- Carries the lower end of a camera lift's ball screw, under the column, and holds the brake below it.
- Datum: floor of a round recess in the column foot's underside, 120 mm across and 3 mm deep, on the screw's axis. Depths run down.
- M8 threads in the foot: 84 × 52 mm. The deck around has a 124 mm hole; a belt hatch screwed under the deck reaches to 44 mm from the axis.
- Screw journal 20 mm; two taper roller bearings 30204, adjusted by a nut from below.
- Thrust 1,100 N, peak 1,700 N, either way, plus belt pull from above; 1,800 rpm.
- Shaft seal 30 × 52 × 7 below the bearings, on a 30 mm sleeve over the journal. Grease must not reach the brake.
- Brake: face at 61 mm, three M4 on a 72 mm circle at 10, 130 and 250 degrees from +x. Its flange is 87 mm across, with an open 25 mm hole round the shaft.
- An M8 × 1 switch from −x reads a 48 mm toothed ring at 47.8 mm; its face stands 25 mm from the axis.
- 4 a year.

Both bearings must share one axis with the recess above, so I turn the housing from a 6061 billet. Its 120 mm flange fits the recess with 0.04 mm of play and centres the screw.

A 5 mm shoulder parts the two cups, which stand back to back. That spreads their load centres and holds the screw straight against the belt's pull. The seats are 0.04 mm under size, so the cups are pressed in.

The seal is pressed in from below, against a ledge under the lower bearing. Two drains near the bottom let out what gets past it. Each is a 4 mm aluminium tube with a 3 mm bore, bonded oil-tight into a 4 mm hole, flush inside and reaching 10 mm out of the body. Plain holes would let out above the rim of the brake's flange, which stands 1.5 mm proud of the body, and oil would run over it into the brake. The tubes stand at 0 and 120 degrees from +x: one at −x would be in the way of the spanner for the switch's nut.

Even so, oil would run through the flange's open hole before it reached the drains. I ask the brake's designer for a ring 35 mm inside, 39 mm outside and 3 mm high, bonded oil-tight to the flange round its hole. It clears the 32 mm nut, and its top is 1.9 mm above the lower edge of the tubes' bores. No brake goes on without it. The flange is sealed to the body with liquid gasket, all round between the bore and the three brake screws: 1.1 mm of oil stands below the tubes' bores, and would seep through a bare joint. The joint gets fresh gasket whenever the brake has been off.

The body is 84 mm across, which leaves the M8 heads room under the 12 mm flange. The screws go in from below, so the whole unit drops out for service once the belt hatch, the brake and the bearings' nut are off. They carry the lift's weight: lower the lift onto its bottom buffers before the brake or these screws are loosened. A flat is milled 40 mm from the axis for the switch's nut, and the brake's threads are 10 mm deep in the lower face.

CAD program (CadQuery, mm):

```python
"""Bearing housing. Two 30204 bearings, back to back on the shoulder. A lip seal keeps their grease off the brake below, and two tubes drain what gets past it; they are drawn as one with the body, which is drilled 4 mm for them. A ring on the brake's flange dams its hole, and liquid gasket seals the flange to the body. z = 0 is the lower face, and z runs up; the brief's datum is the upper face, at z = 61."""

import math
import cadquery as cq

PITCH = {3: 0.5, 4: 0.7, 5: 0.8, 6: 1, 8: 1.25, 10: 1.5}
CORE = {3: 2.5, 4: 3.3, 5: 4.2, 6: 5, 8: 6.8, 10: 8.5}
CLEAR = {3: 3.4, 4: 4.5, 5: 5.5, 6: 6.6, 8: 9, 10: 11}
LEAD_IN = 0.5
TIGHT_IN_ALUMINIUM = 0.04
DECK_Z = 180
DECK_T = 20
DECK_TOP = DECK_Z + DECK_T
TAPER = (20, 47, 15.25)  # 30204
HOUSING_Z, HOUSING_D, HOUSING_BORE, HOUSING_FLANGE, HOUSING_SHOULDER = 142, 84, 41, (120, 12), (183, 188)
HOUSING_TOP, HOUSING_SCREWS = DECK_TOP + 3, (84, 52)
SCREW_SEAL, SEAL_Z = (30, 52, 7), 160  # DIN 3760 lip seal between the bearings and the brake
SLEEVE_L = 14
SLINGER = (48, 3)
SLEEVE_Z = HOUSING_SHOULDER[0] - TAPER[2] - SLEEVE_L
DRAIN_D, DRAIN_Z = 4, 2.6
DRAIN_BORE, DRAIN_REACH, DRAIN_ANGLES = 3, 10, (0, 120)  # the tubes' bore, how far they stand out, and where: clear of the switch's nut
PULSE_Z = SLEEVE_Z + SLINGER[1] / 2
PULSE_SPOT = (16, 40)
BRAKE_BOLTS = 72
BRAKE_ANGLE = 20
UP = (0, 0, 1)


def polar(r, angle):
    return r * math.cos(math.radians(angle)), r * math.sin(math.radians(angle))


def tapped(places, m, depth):
    """A blind thread, drilled three pitches deeper."""
    thread = places.circle(m / 2).extrude(depth)
    core = places.circle(CORE[m] / 2).extrude(depth + 3 * PITCH[m])
    return thread.union(core)


h, (low, high), seat = HOUSING_TOP - HOUSING_Z, [z - HOUSING_Z for z in HOUSING_SHOULDER], (TAPER[1] - TIGHT_IN_ALUMINIUM) / 2
rim, neck, mouth, ledge, c = HOUSING_FLANGE[0] / 2 - 0.02, h - HOUSING_FLANGE[1], SCREW_SEAL[1] / 2, SEAL_Z + SCREW_SEAL[2] - HOUSING_Z, LEAD_IN

housing = (
    cq.Workplane("XZ")
    .polyline([
        (mouth + 1, 0), (HOUSING_D / 2 - c, 0), (HOUSING_D / 2, c), (HOUSING_D / 2, neck), (rim, neck), (rim, h - c), (rim - c, h), (seat + c, h), (seat, h - c),
        (seat, high), (HOUSING_BORE / 2, high), (HOUSING_BORE / 2, low), (seat, low), (seat, ledge + c), (seat + c, ledge), (mouth, ledge), (mouth, 1),
    ])
    .close()
    .revolve(360, (0, 0, 0), (0, 1, 0))
)

screws = cq.Workplane("XY", origin=(0, 0, neck)).rarray(*HOUSING_SCREWS, 2, 2).circle(CLEAR[8] / 2).extrude(HOUSING_FLANGE[1])
brake_holes = cq.Workplane("XY").polarArray(BRAKE_BOLTS / 2, -90 - BRAKE_ANGLE, 360, 3)
housing = housing.cut(screws).cut(tapped(brake_holes, 4, 10))

pulse = cq.Workplane("YZ", origin=(-HOUSING_D / 2, 0, PULSE_Z - HOUSING_Z))
housing = (
    housing
    .cut(pulse.circle(PULSE_SPOT[0] / 2).extrude(HOUSING_D / 2 - PULSE_SPOT[1]))
    .cut(pulse.circle(8 / 2).extrude(HOUSING_D / 2 - mouth + 1))
)

for a in DRAIN_ANGLES:
    end = cq.Workplane(cq.Plane((*polar(HOUSING_D / 2 + DRAIN_REACH, a), DRAIN_Z), UP, (*polar(1, a), 0)))
    tube = end.circle(DRAIN_D / 2).extrude(-(DRAIN_REACH + 5))  # the tube; the rest of it is one with the wall
    drain = end.circle(DRAIN_BORE / 2).extrude(-(DRAIN_REACH + HOUSING_D / 2 - mouth + 1))
    housing = housing.union(tube).cut(drain)

result = housing
```
